When a robot's waist overruns at full speed, a dog on the turret brings 290 J against a post on the base. A polyurethane tube round the post, 25 mm bore, 65 outside and 56 long, absorbs about the first 60 J. Please design the post. It may be ruined, but the iron base must survive, and a fitter must be able to change the post in minutes.

Measured from the socket's mouth: the socket is 25 mm in diameter and 36 deep, with an M8 thread in its floor. The dog sweeps past between 38 and 58 mm up, and the turret's underside is at 58. With the waist at zero the turret stands clear of the post, which can then be lifted out. We need 300 a year, plus spares.

This piece is a fuse, so it has to bend at a known force and not snap. S355 does that: it is ductile and its yield is specified.

A plain sleeve 25 mm outside with a 9 mm bore has a plastic modulus of (25³ - 9³) / 6 = 2,480 mm³. The dog at first pushes 47 mm above the mouth, so it gives at 355 x 2,480 / 47 = about 19 kN. As the post leans away, the load moves down to the dog's lower edge, 38 mm up, and the force rises to 355 x 2,480 / 38 = about 23 kN, and somewhat more with real steel. The remaining 230 J then takes some 10 mm of bending.

It is 92 mm long: 36 in the socket and 56 above, level with the buffer and 2 mm under the turret. One long M8 screw runs down the bore, its head sunk in a 14 mm counterbore 16 deep, clear of the turret. It is turned from bar, with a chamfered lower end that finds the socket, and blackened.

CAD program (CadQuery, mm):

```python
"""Stop sleeve. z = 0 is its lower end, on the socket's floor, 36 mm below the mouth."""

import cadquery as cq

CLEAR = {3: 3.4, 4: 4.5, 5: 5.5, 6: 6.6, 8: 9, 10: 11, 12: 13.5, 16: 17.5}
PLAY = 0.03  # off a pilot that slides into an H7 bore

STOP_D = 25
STOP_SOCKET = 36
STOP_HIGH = 56
STOP_LONG, STOP_HEAD, STOP_HEAD_D = STOP_SOCKET + STOP_HIGH, 16, 14
STOP_PROFILE = [(CLEAR[8], 0), (STOP_D - 2, 0), (STOP_D - PLAY, 1), (STOP_D - PLAY, STOP_LONG - 1.5), (STOP_D - 3, STOP_LONG),
                (STOP_HEAD_D, STOP_LONG), (STOP_HEAD_D, STOP_LONG - STOP_HEAD), (CLEAR[8], STOP_LONG - STOP_HEAD)]


def lathe_part(profile):
    """A turned piece from its (diameter, z) corners."""
    return (
        cq.Workplane("XZ")
        .polyline([(d / 2, z) for d, z in profile])
        .close()
        .revolve(360, (0, 0), (0, 1))
    )


result = lathe_part(STOP_PROFILE)
```
